This panel closes the left rear corner of an indoor robot and aims an ultrasonic module backwards; the yearly need is 40. Taking the robot's centre on the floor as datum, x rearward and z up, it stands between plates at z 37 and 108, each with an M3 screw hole at (124.5, −62), and the lower one has a 3.4 mm locating hole at (135.5, −50.5). The module's 20 × 45 mm board stands upright with its front at x 132.5, centred on y −64 and z 72.5; it has two 16 mm cans, 12 mm long and 26 mm apart, a crystal 3.5 mm high and the header's 1.4 mm solder tails between them, and 2 mm holes at two opposite corners, 16 × 41 mm apart. The side panel ends at x 122 and the battery panel at y −47, where a finger must reach a latch at z 70.5; the body's outer radius is 162 mm. A wheel, 97 mm in diameter, turns beside the panel's front edge: its axle is at x 81 and z 48.5, its inner face at y −105.

The module needs a flat seat inside a round skin, so I make the panel solid from the board's face outwards and leave the rest a shell about 4 mm thick, thinned to 2.5 mm where the wheel arch cuts its front edge. Two 16.6 mm bores take the cans, whose faces end behind the skin, safe from knocks. A 4 mm deep recess clears the crystal and the tails, and two 1.45 mm pilot holes take small tapping screws through the board.

Each plate's screw gets its own lug, 9 mm high, with a heat-set insert; a full-height post would stand right behind the module. The two screws share one axis and would let the panel turn, so a 3 mm peg on the underside enters the locating hole.

A rounded recess, 22 mm high, is scooped out at the battery's edge for the finger, with 1.7 mm of wall left to the can bores. It is printed in PETG, upside down, so that the peg points up; the lug beside it needs support, and so do the overhangs in the finger's and the crystal's recesses. Seams to the neighbours are 0.2 mm.

The model, in FreeCAD:

```python
"""Left corner panel."""

import FreeCAD as App
import Part
from FreeCAD import Vector

MODULE_PILOT = 1.45
PEG_D, PEG_L = 3, 2.5  # locates a print in an M3 clearance hole, with room for the scatter between two of them
INSERT_D = 4
INSERT_HOLE = 7
BOSS_D = 9
FIT, SEAM = 0.3, 0.2
WHEEL_D = 97
WHEELBASE = 162
AXLE_Z = WHEEL_D / 2
PLATE_R = 150
PLATE_HALF = 92
FLOOR_Z, ROOF_Z = 37, 108
BODY_R, BODY_HALF, BEVEL = 162, 106, 14
ROOM_R, ROOM_HALF, ROOM_RIM_R, ROOM_RIM_HALF, RIM_BLUNT = 158, 97.5, 145, 85, 1
FACET_X, FACET_ANGLE, SIDE_END = 114, 22, 122
ARCH_R, ARCH_FLOOR_R, ARCH_DEPTH = 57, 46, 6
REAR_POST = (124.5, 62)
CORNER_PEG = (135.5, 50.5)
LUG_H, CORNER_TIPS = 9, (154.6, 102.2)  # the corner panels' lugs and their blunted edges
MID_Z = (FLOOR_Z + ROOF_Z) / 2
SONAR_X, SONAR_Y, SONAR_CAN, SONAR_PITCH, SONAR_HOLES = 132.5, 64, 16, 26, (16, 41)  # HC-SR04
SONAR_W = 20
CRYSTAL = (4.5, 11, 3.5)
BAY_HALF = 47
SCOOP_X = 140
SCOOP_D = 22
SIDES = (-1, 1)

X, Z = Vector(1, 0, 0), Vector(0, 0, 1)


def block(x0, x1, y0, y1, z0, z1):
    corner = Vector(min(x0, x1), min(y0, y1), min(z0, z1))
    return Part.makeBox(abs(x1 - x0), abs(y1 - y0), abs(z1 - z0), corner)


def peg(x, y, z, length=PEG_L):
    """A peg with a lead-in, standing down out of the work."""
    lead = 0.4
    shank = Part.makeCylinder(PEG_D / 2, length - lead, Vector(x, y, z - length + lead))
    tip = Part.makeCone(PEG_D / 2 - lead, PEG_D / 2, lead, Vector(x, y, z - length))
    return shank.fuse(tip)


def hull(radius, half, rim_r, rim_half):
    """A drum with two flats, bevelled above and below."""
    low, high = FLOOR_Z + BEVEL, ROOF_Z - BEVEL
    outline = [(0, FLOOR_Z), (rim_r, FLOOR_Z), (radius, low), (radius, high), (rim_r, ROOF_Z), (0, ROOF_Z)]
    points = [Vector(r, 0, z) for r, z in outline]
    drum = Part.Face(Part.makePolygon(points + points[:1])).revolve(Vector(0, 0, 0), Z, 360)
    edge = [(rim_half, FLOOR_Z), (half, low), (half, high), (rim_half, ROOF_Z)]
    edge += [(-y, z) for y, z in reversed(edge)]
    points = [Vector(-radius - 1, y, z) for y, z in edge]
    flats = Part.Face(Part.makePolygon(points + points[:1])).extrude(X * (2 * (radius + 1)))
    return drum.common(flats)


def skin(side):
    """The outside of the body, with the corner facet and wheel arch of one rear corner."""
    body = hull(BODY_R, BODY_HALF, PLATE_R, PLATE_HALF)
    facet = Part.makeBox(60, 10, 80, Vector(-30, 0, -40))
    facet.rotate(Vector(0, 0, 0), Z, 90 - 90 * side - side * FACET_ANGLE)
    facet.translate(Vector(FACET_X, side * BODY_HALF, MID_Z))
    arch = Part.makeCone(
        ARCH_FLOOR_R,
        2 * ARCH_R - ARCH_FLOOR_R,
        2 * ARCH_DEPTH,
        Vector(WHEELBASE / 2, side * (BODY_HALF - ARCH_DEPTH), AXLE_Z),
        Vector(0, side, 0),
    )
    return body.cut(facet).cut(arch)


def room(radius, rim_r):
    """The inside of the body; the rims end blunt."""
    half = ROOM_RIM_HALF + RIM_BLUNT
    rim = Part.makeCylinder(rim_r + RIM_BLUNT, ROOF_Z - FLOOR_Z, Vector(0, 0, FLOOR_Z))
    rim = rim.common(block(-1.5 * rim_r, 1.5 * rim_r, -half, half, FLOOR_Z, ROOF_Z))
    return rim.fuse(hull(radius, ROOM_HALF, rim_r, ROOM_RIM_HALF)).removeSplitter()


def post(x, y, to_x, z0, z1):
    """A screw boss with its rib to the wall."""
    boss = Part.makeCylinder(BOSS_D / 2, z1 - z0, Vector(x, y, z0))
    return boss.fuse(block(x, to_x, y - BOSS_D / 4, y + BOSS_D / 4, z0, z1))


def scoop():
    """Room for a finger on each of the battery's latches."""
    half, r = BAY_HALF + 0.5, SCOOP_D / 2

    def at(y, z):
        return Vector(SCOOP_X, y, MID_Z + z)

    outline = Part.Wire([
        Part.LineSegment(at(-half, -r), at(half, -r)).toShape(),
        Part.Arc(at(half, -r), at(half + r, 0), at(half, r)).toShape(),
        Part.LineSegment(at(half, r), at(-half, r)).toShape(),
        Part.Arc(at(-half, r), at(-half - r, 0), at(-half, -r)).toShape(),
    ])
    return Part.Face(outline).extrude(X * (BODY_R - SCOOP_X))


side = -1

x, y = REAR_POST[0], side * REAR_POST[1]
sonar_y = side * SONAR_Y

# seat of the ultrasonic module
seat = block(SONAR_X, BODY_R, side * BAY_HALF, side * (SONAR_Y + SONAR_W / 2 + 1.5), FLOOR_Z, ROOF_Z)
panel = skin(side).common(
    block(SIDE_END + SEAM, CORNER_TIPS[0], side * (BAY_HALF + SEAM), side * CORNER_TIPS[1], 0, 120)
)
panel = panel.cut(room(ROOM_R, ROOM_RIM_R).cut(seat))
panel = panel.multiFuse([
    post(x, y, SONAR_X + 1, FLOOR_Z, FLOOR_Z + LUG_H),
    post(x, y, SONAR_X + 1, ROOF_Z - LUG_H, ROOF_Z),
]).removeSplitter()

panel = panel.cut(scoop())
for k in SIDES:
    can = Vector(SONAR_X - 1, sonar_y, MID_Z + k * SONAR_PITCH / 2)
    panel = panel.cut(Part.makeCylinder(SONAR_CAN / 2 + FIT, 31, can, X))

# room for the crystal and the header's tails
width, deep = CRYSTAL[1] + 2, 2 * CRYSTAL[2] + 1
panel = panel.cut(block(
    SONAR_X - deep / 2, SONAR_X + deep / 2,
    sonar_y - SONAR_W / 2, sonar_y + SONAR_W / 2,
    MID_Z - width / 2, MID_Z + width / 2,
))

for k in SIDES:
    pilot = Vector(SONAR_X, sonar_y + side * k * SONAR_HOLES[0] / 2, MID_Z - k * SONAR_HOLES[1] / 2)
    panel = panel.cut(Part.makeCylinder(MODULE_PILOT / 2, 6, pilot, X))
for z in (FLOOR_Z, ROOF_Z - INSERT_HOLE):
    panel = panel.cut(Part.makeCylinder(INSERT_D / 2, INSERT_HOLE, Vector(x, y, z)))

panel = panel.fuse(peg(CORNER_PEG[0], side * CORNER_PEG[1], FLOOR_Z))

result = panel.removeSplitter()
Part.show(result)
```
